One side of a robot's tilting wrist turns on this part, and a drive shaft runs through it at up to 4,500 rpm. Take the wrist's seat face as zero, outward positive. The wrist offers a 60 mm bore, 12 deep, an 82 mm recess round the seat, and six M4 threads on a 70 mm circle. The shaft's two bearings, 15 × 28 × 7, lie at −8 to −1 and 19 to 26; a 24 × 27.6 wave washer behind the outer one needs 1.5 mm. Between them sits a 20 × 26 × 4 shaft seal, from 0 to 4, that keeps gear grease from a belt outside. A fixed forearm bearing, 40 × 52 × 7, starts at 14. A V-ring for a 50 mm hub seals against a fixed face at 12. The forearm bearing brings up to 1 kN. 400 a year.

Three bearings share one axis here, so their seats belong in one piece. It is turned from C45, with the seats ground in one holding, and blackened.

A pilot of 59.96 mm enters the wrist, and an 80 mm flange, 5 thick, takes the screws. Outside it follow the V-ring's 50 mm hub, a 44 mm shoulder and the 40 mm journal. 1 kN on the journal, 12.5 mm from the flange, bends the hub by about 1 MPa; room for the bearings sets the sizes.

Inside, the inner bearing enters from the wrist's side and stops on a shoulder at −1, which places the shaft. The seal's 26 mm seat lies just beyond, closed by a 24 mm bore. Its mouth has no lead-in, and a seal pressed straight past that edge can have its rubber shaved. A lead-in chamfer would cost the bearing its shoulder, whose bore may be 26 mm at most by the bearing's catalogue, and is that already. So the edge is deburred, and the seal is pressed in through a guide sleeve that fills the inner bearing's seat and narrows inside from 26.6 to 25.9 mm at the edge. The rubber, about 26.3 mm across when free, is squeezed before it gets there, and passes 0.05 mm inside the edge. The outer bearing's seat opens outward and is 8.5 mm deep: 7 for the bearing and 1.5 for the wave washer, which takes up scatter and preloads both bearings.

CAD program (OpenSCAD, mm):

```openscad
// Bearing carrier. The wrist's seat face, the brief's zero, lies at z = 40 here; +z points outward.

$fn = 192;
eps = 0.01;

FIT = 0.04;  // a pilot's clearance, taken off the shaft
PRESS = 0.015;
SLIP = 0.015;
CLEAR = 4.5;  // M4

SERVO_SHOULDER = 4;
MOTOR_LEDGE = 52;
CARRIER_SEAT = -40;
CARRIER_BORE = 60;
CARRIER_SCREWS = [70, 6, 30];  // pitch circle, count, first angle

WRIST_PULLEY_LOW = 3.5;
WRIST_MOTOR_PULLEY_LOW = 13.5;
// Bearings, seal and washer: bore, outside diameter, width
SHAFT_BEARING = [15, 28, 7];
SUPPORT_BEARING = [40, 52, 7];
SHAFT_BEARINGS = [32, 59];
SUPPORT_AT = 54;
SHAFT_SEAL = [20, 26, 4];  // runs on a 20 mm spacer sleeve, on the shaft between its two bearings, and keeps the gears' grease from the outer bearing and the belt
WAVE_WASHER = [24, 27.6, 0.5];
WAVE_GAP = 1.5;
WASHER_SEAT = SHAFT_BEARINGS[1] - WAVE_GAP;
PULLEY_AT = MOTOR_LEDGE + SERVO_SHOULDER + WRIST_MOTOR_PULLEY_LOW - WRIST_PULLEY_LOW;
SEAL_AT = SHAFT_BEARINGS[0] + SHAFT_BEARING[2] + 1;
SHAFT_SEAT = (SHAFT_BEARING[1] + SLIP) / 2;
SUPPORT_JOURNAL = (SUPPORT_BEARING[0] + PRESS) / 2;
CARRIER_FACE = 45;
V_RING = 50;

// The seal's seat has no lead-in, which would cost the inner bearing its shoulder: deburr its edge, and press the seal in through a guide sleeve, 26.6 narrowing to 25.9
CARRIER = [
    [SHAFT_SEAT, 32.4],
    [14.4, 32],
    [CARRIER_BORE / 2 - 0.5, 32],
    [(CARRIER_BORE - FIT) / 2, 32.5],
    [(CARRIER_BORE - FIT) / 2, -CARRIER_SEAT],
    [40, -CARRIER_SEAT],
    [40, CARRIER_FACE],
    [V_RING / 2, CARRIER_FACE],
    [V_RING / 2, 51],
    [V_RING / 2 - 0.5, 51.5],
    [22, 51.5],
    [22, SUPPORT_AT],
    [SUPPORT_JOURNAL, SUPPORT_AT],
    [SUPPORT_JOURNAL, PULLEY_AT - 0.5],
    [19.5, PULLEY_AT],
    [14.4, PULLEY_AT],
    [SHAFT_SEAT, PULLEY_AT - 0.4],
    [SHAFT_SEAT, WASHER_SEAT],
    [WAVE_WASHER[0] / 2, WASHER_SEAT],
    [WAVE_WASHER[0] / 2, SEAL_AT + SHAFT_SEAL[2]],
    [SHAFT_SEAL[1] / 2, SEAL_AT + SHAFT_SEAL[2]],
    [SHAFT_SEAL[1] / 2, SEAL_AT - 1],
    [SHAFT_SEAT, SEAL_AT - 1]
];

module ring(d, count, start = 0) {
    for (k = [0 : count - 1])
        rotate([0, 0, start + 360 * k / count])
            translate([d / 2, 0, 0])
                children();
}

module screws(depth = 6) {
    ring(CARRIER_SCREWS[0], CARRIER_SCREWS[1], CARRIER_SCREWS[2])
        translate([0, 0, CARRIER_FACE - depth])
            cylinder(d = CLEAR, h = depth + eps);
}

difference() {
    rotate_extrude()
        polygon(CARRIER);
    screws();
}
```
